One part has to hold the motor, two gear shafts and the control board of an actuator in line with its screw. Positions are (across, up) in mm from the screw's axis; the motor's mounting face is the front.

- Motor, 1.25 kg: axis (0, 74.8), 22 mm spigot, M5 screws at (-16, 66.8) and (16, 82.8). Stall torque 1.6 N m. The housing holds its tail in an O-ring, 102 mm in front of the mounting face.
- Shaft bushes, pressed in: 8 mm outside at (11.5, 52) and 10 mm at (-8.2, 35.1). Load up to 350 N each. Gear centres depend on them.
- Fixing to the housing wall in front: four M5 screws at (±23, ±18.2) and two 4 mm dowels at (±24.5, 0).
- A 40 mm ring passes through on the axis. Above it pass two sensors, together 13 mm wide and up to 26 mm high.
- Board: 58 mm wide, underside 36.5 mm up, M3 screws at ±25.5, 14 mm in front of the mounting face. Lips in the housing hold its front edge, 132 mm in front of that face.
- Vibration of mobile machines; 30,000 a year.

All the interfaces but the board's lie in one plane, so a flat plate does nearly the whole job. I stamp it from 3 mm DC01 in a progressive die and zinc plate it.

The board's rear end is held by two tabs, 7 mm wide, bent forward and reaching 20 mm in front of the plate. Their upper faces lie 36.5 mm above the axis, and each is tapped M3.

Piercing alone would not place the gears well enough. The two bush seats and the two 4.06 mm dowel holes are therefore reamed in one jig, which ties the shaft centres to the screw's axis. A bush load of 350 N on the 8 mm seat gives 350 / (3 x 8) = 15 MPa.

The opening for ring and sensors is a 41.5 mm circle with a 14 mm wide extension to 26.5 mm up. The two lower housing screws have 5.5 mm holes and the upper two have notches open to the edge. Between dowel holes and opening the web is only 1.7 mm, but the dowels just locate; the screws clamp.

CAD program (FreeCAD, mm):

```python
"""Motor bracket."""

import math
import FreeCAD as App
import Part
from FreeCAD import Vector

PORT_Y = 23
PORT_Z = 18.2
PORTS = [(y, z) for y in (-PORT_Y, PORT_Y) for z in (-PORT_Z, PORT_Z)]
RAIL_D = 40.3
TUBE_DOWEL_Y = 24.5
TUBE_DOWEL_D = 4
TUBE_DOWEL_PLAY = 0.06
TUBE_DOWELS = [(-TUBE_DOWEL_Y, 0), (TUBE_DOWEL_Y, 0)]
REED_D = 4
REED_Y = 4.5
REED_Z = 24
MOTOR_PINION, FIRST_WHEEL = (1, 11, 0.2), (1, 40, -0.2)
SECOND_PINION, SECOND_WHEEL = (1, 13, 0.25), (1, 39, -0.25)
THIRD_PINION, OUTPUT_WHEEL = (1.5, 12, 0.25), (1.5, 36, -0.25)
SHAFT_Y = 11.5
SHAFT_Z = 52
SHAFT_D = 8
SHAFT_NOSE_D = 6


def centres(a, b):
    return a[0] * (a[1] + b[1]) / 2


MOTOR_Z = SHAFT_Z + math.sqrt(centres(MOTOR_PINION, FIRST_WHEEL) ** 2 - SHAFT_Y**2)
SHAFT_REACH, CLUSTER_REACH = math.hypot(SHAFT_Y, SHAFT_Z), centres(THIRD_PINION, OUTPUT_WHEEL)
CLUSTER_ANGLE = math.atan2(SHAFT_Z, SHAFT_Y) + math.acos((CLUSTER_REACH**2 + SHAFT_REACH**2 - centres(SECOND_PINION, SECOND_WHEEL) ** 2) / (2 * CLUSTER_REACH * SHAFT_REACH))
CLUSTER_Y, CLUSTER_Z = CLUSTER_REACH * math.cos(CLUSTER_ANGLE), CLUSTER_REACH * math.sin(CLUSTER_ANGLE)
MOTOR_SPIGOT = 22
MOTOR_SCREWS = [(-16, -8), (16, 8)]  # from the motor's axis
BRACKET_X, BRACKET_T, BEND_R, TAB_Y, TAB_END_X = -32, 3, 2, (22, 29), -52
BOARD_Z = 36.5
BOARD_SCREWS = [(-46, -25.5), (-46, 25.5)]


def rounded_plate(corners):
    """A plate of the bracket's thickness, from y, z and radius of each corner."""
    points = [Vector(0, y, z) for y, z, _ in corners]
    bends = []
    for i, (_, _, r) in enumerate(corners):
        p = points[i]
        if not r:
            bends.append((p, None, p))
            continue
        back = (points[i - 1] - p).normalize()
        ahead = (points[(i + 1) % len(points)] - p).normalize()
        half = back.getAngle(ahead) / 2
        reach = r / math.tan(half)
        middle = p + (back + ahead).normalize() * (r / math.sin(half) - r)
        bends.append((p + back * reach, middle, p + ahead * reach))
    edges = []
    for i, (start, middle, end) in enumerate(bends):
        edges.append(Part.LineSegment(bends[i - 1][2], start).toShape())
        if middle is not None:
            edges.append(Part.Arc(start, middle, end).toShape())
    return Part.Face(Part.Wire(edges)).extrude(Vector(BRACKET_T, 0, 0))


def nut_opening():
    """The way through the bracket for the guide ring and the sensors."""
    ring = Part.makeCylinder(RAIL_D / 2 + 0.6, BRACKET_T, Vector(0, 0, 0), Vector(1, 0, 0))
    y, low, high = REED_Y + REED_D / 2 + 0.5, REED_Z - 13.5, REED_Z + 2.5
    sensors = rounded_plate([(-y, low, 2), (y, low, 2), (y, high, 2), (-y, high, 2)])
    return ring.fuse(sensors).removeSplitter()


TAB_ROOT_Z = BOARD_Z - BRACKET_T - BEND_R  # where the bend of the board's tabs starts
TAB_FOOT_Z = TAB_ROOT_Z - BRACKET_T - 0.2
TAB_FLAT = math.pi / 2 * (BEND_R + 0.38 * BRACKET_T) + BRACKET_X - BEND_R - TAB_END_X
BRACKET_HOLES = [(0, MOTOR_Z, MOTOR_SPIGOT + 0.05), *[(y, MOTOR_Z + z, 5.5) for y, z in MOTOR_SCREWS], *[(y, z, 5.5) for y, z in PORTS if z < 0]]
BRACKET_SEATS = [(SHAFT_Y, SHAFT_Z, SHAFT_NOSE_D + 2), (CLUSTER_Y, CLUSTER_Z, SHAFT_D + 2), *[(y, z, TUBE_DOWEL_D + TUBE_DOWEL_PLAY) for y, z in TUBE_DOWELS]]  # reamed in one jig


def tab_corners(length):
    """y, z and corner radius round a tab that stands up by length, and round its relief."""
    inner, outer = TAB_Y
    return [(outer, TAB_FOOT_Z, 0), (outer, TAB_ROOT_Z + length, 0), (inner, TAB_ROOT_Z + length, 0), (inner, TAB_FOOT_Z, 1.4), (inner - BRACKET_T, TAB_FOOT_Z, 1.4)]


def bracket_corners(tab):
    """y, z and corner radius round the bracket, with the corners of tab on each side."""
    waist, over_tab = PORT_Y - 2.75, TAB_ROOT_Z + TAB_FLAT + BRACKET_T
    half = [(16, -27, 2), (29, -25, 4), (29, 11, 2), (PORT_Y, PORT_Z - 2.75, 0), (waist, PORT_Z - 2.75, 2.7), (waist, PORT_Z + 2.75, 2.7),
            (25, PORT_Z + 2.75, 1), (25, TAB_FOOT_Z - 3, 1.5), *tab, (TAB_Y[0] - BRACKET_T, over_tab, 3), (26, over_tab + 5, 3), (26, MOTOR_Z + 8, 6), (12, MOTOR_Z + 20, 6)]
    return half + [(-y, z, r) for y, z, r in reversed(half)]


def bent_tab(y):
    """A tab with its bend, from y towards +y."""
    def bend_point(r, angle):
        a = math.radians(angle)
        return Vector(-BEND_R + r * math.cos(a), y, TAB_ROOT_Z + r * math.sin(a))

    outer = [bend_point(BEND_R + BRACKET_T, a) for a in (0, 45, 90)]
    inner = [bend_point(BEND_R, a) for a in (90, 45, 0)]
    end_x = TAB_END_X - BRACKET_X
    top, bottom = Vector(end_x, y, BOARD_Z), Vector(end_x, y, BOARD_Z - BRACKET_T)
    profile = Part.Wire([
        Part.Arc(*outer).toShape(),
        Part.LineSegment(outer[2], top).toShape(),
        Part.LineSegment(top, bottom).toShape(),
        Part.LineSegment(bottom, inner[0]).toShape(),
        Part.Arc(*inner).toShape(),
        Part.LineSegment(inner[2], outer[0]).toShape(),
    ])
    return Part.Face(profile).extrude(Vector(0, TAB_Y[1] - TAB_Y[0], 0))


plate = rounded_plate(bracket_corners(tab_corners(0))).cut(nut_opening())
for y, z, d in BRACKET_HOLES + BRACKET_SEATS:
    plate = plate.cut(Part.makeCylinder(d / 2, BRACKET_T + 2, Vector(-1, y, z), Vector(1, 0, 0)))

# tabs, bent forward under the board
bracket = plate.multiFuse([bent_tab(y) for y in (TAB_Y[0], -TAB_Y[1])]).removeSplitter()
for x, y in BOARD_SCREWS:
    bracket = bracket.cut(Part.makeCylinder(1.5, BRACKET_T + 2, Vector(x - BRACKET_X, y, BOARD_Z - BRACKET_T - 1)))  # M3

result = bracket
Part.show(result)
```
